This is the outer skin of a water bath's control panel: it frames two displays and five lamps, covers four keys, pressed through it, and is wiped with detergent or ethanol. It lies on a clear film on the case's flat front, free over 338 mm of width, 13 to 214 above the bench. From the front's centreline (right positive) and the bench, the displays are 72 x 26 mm at (0, 82) and 40 x 16, with figures 10.2 high and 3.5 behind the film's face, at (15, 55); the lamps are 12.5 apart about (0, 39.5); the keys are 20 apart about (0, 26), in 14 mm holes, with stems ending 0.5 proud of the film and travel 0.25; and two switches, with bodies 21.7 x 28.2 and 12.7 x 18.9 under rims 25 x 31 and 15 x 21, pass through at (-73, 48) and (70, 48), for 3,000 baths a year.

The keys must work through a closed skin, so that wiping can't wet them. PET withstands detergent and ethanol and flexes under a finger. At 0.3 mm it is thick enough to be formed hot into domes, after which the windows and outline are routed.

Each key has a 14 mm dome, matching the hole behind it. A sloped rim rises 0.3 mm and a shallow crown brings it to 0.8, so the film gives without much stretch. The stem stands 0.5 mm proud, which leaves 0.3 mm of air under the dome; without that gap the skin could hold a key down. A press is therefore 0.3 + 0.25 = 0.55 mm.

The display windows are 81 x 30 and 43 x 18 mm. The smaller one leaves 3.9 mm above and below its 10.2 mm figures, because its edge lies 3.8 mm in front of them. A window 13 mm high would hide the display's upper and lower edges, but from 40° above, as someone standing at the bench sees it, it would also hide more than the figures' top 1.5 mm. The top bar would then be gone and a 7 would read as 1. At 18 mm the figures show whole up to 45°, though the display's edges show too. The case's designer is asked to make the opening behind this window 19 mm high instead of 15, which leaves 1.5 mm of steel between it and the large display's opening. The 45° depends on this: behind an opening 15 mm high, whose edge lies 2.4 mm above the figures and 3 mm in front of them, they show whole only up to 38°, and 1.5 mm of steel shows in the window above and below. The lamps have 3 mm holes. The switch openings, 22.6 x 29.1 and 13.6 x 19.8 mm, clear the bodies and stay hidden under the rims. The outline is 202 x 94 mm and leaves 4 mm of film below the keys.

The model, in build123d:

```python
"""Overlay."""

from build123d import *

FILM = 0.3
OVERLAY_W, OVERLAY_H, OVERLAY_R, OVERLAY_V = 202, 94, 5, 62
PV_AT = (0, 82)
PV_WINDOW = (81, 30)
SV_AT = (15, 55)
SV_WINDOW = (43, 18)  # shows the figures whole from 45 degrees above
DISPLAYS = (PV_AT, PV_WINDOW), (SV_AT, SV_WINDOW)
LAMPS, LAMP_D = [(12.5 * k, 39.5) for k in range(-2, 3)], 3
KEYS, KEY_D, KEY_RIM, KEY_RISE = [(20 * k - 30, 26) for k in range(4)], 14, 0.3, 0.8
MAINS_AT, MAINS_ROCKER = (-73, 48), dict(rim=(31, 25, 2.2), cut=(28.5, 22), depth=17, tilt=8, tab=(6.3, 9), tabs=[(0, -5.5), (0, 5.5), (10, -5.5), (10, 5.5)],
                                         spring=dict(wire=0.35, outer=2.8, coils=8, free=7.5, fitted=6))  # only cut is used here
OUTLET_AT, OUTLET_ROCKER = (70, 48), dict(rim=(21, 15, 2), cut=(19.2, 13), depth=12.5, tilt=10, tab=(4.8, 7.5), tabs=[(0, 0), (7, 0)],
                                          spring=dict(wire=0.35, outer=2.8, coils=8, free=8, fitted=6))  # likewise
ROCKERS = (MAINS_AT, MAINS_ROCKER), (OUTLET_AT, OUTLET_ROCKER)
ROCKER_CUTS = [(at, [side + 0.6 for side in size["cut"][::-1]]) for at, size in ROCKERS]
OVERLAY_CUTS = [*DISPLAYS, *ROCKER_CUTS]


def key_domes(z):
    """Pillows: a low rim and a shallow crown, which gives without stretching the film."""
    with BuildPart() as dome:
        with BuildSketch(Plane.XZ):
            with BuildLine():
                rim = Polyline((0, KEY_RISE), (0, 0), (KEY_D / 2, 0), (KEY_D / 2 - 1.5 * KEY_RIM, KEY_RIM))
                TangentArc(rim @ 0, rim @ 1, tangent=(1, 0))
            make_face()
        revolve()
    return [Pos(u, v, z) * dome.part for u, v in KEYS]


def film(t, cuts, holes, d):
    with BuildPart() as layer:
        with BuildSketch():
            with Locations((0, OVERLAY_V)):
                RectangleRounded(OVERLAY_W, OVERLAY_H, OVERLAY_R)
            for at, size in cuts:
                with Locations(at):
                    RectangleRounded(*size, 1, mode=Mode.SUBTRACT)
            with Locations(*holes):
                Circle(d / 2, mode=Mode.SUBTRACT)
        extrude(amount=t)
    return layer.part


with BuildPart() as overlay:
    add(film(FILM, OVERLAY_CUTS, LAMPS, LAMP_D))
    add(key_domes(FILM))
    add(key_domes(0), mode=Mode.SUBTRACT)

result = overlay.part
```
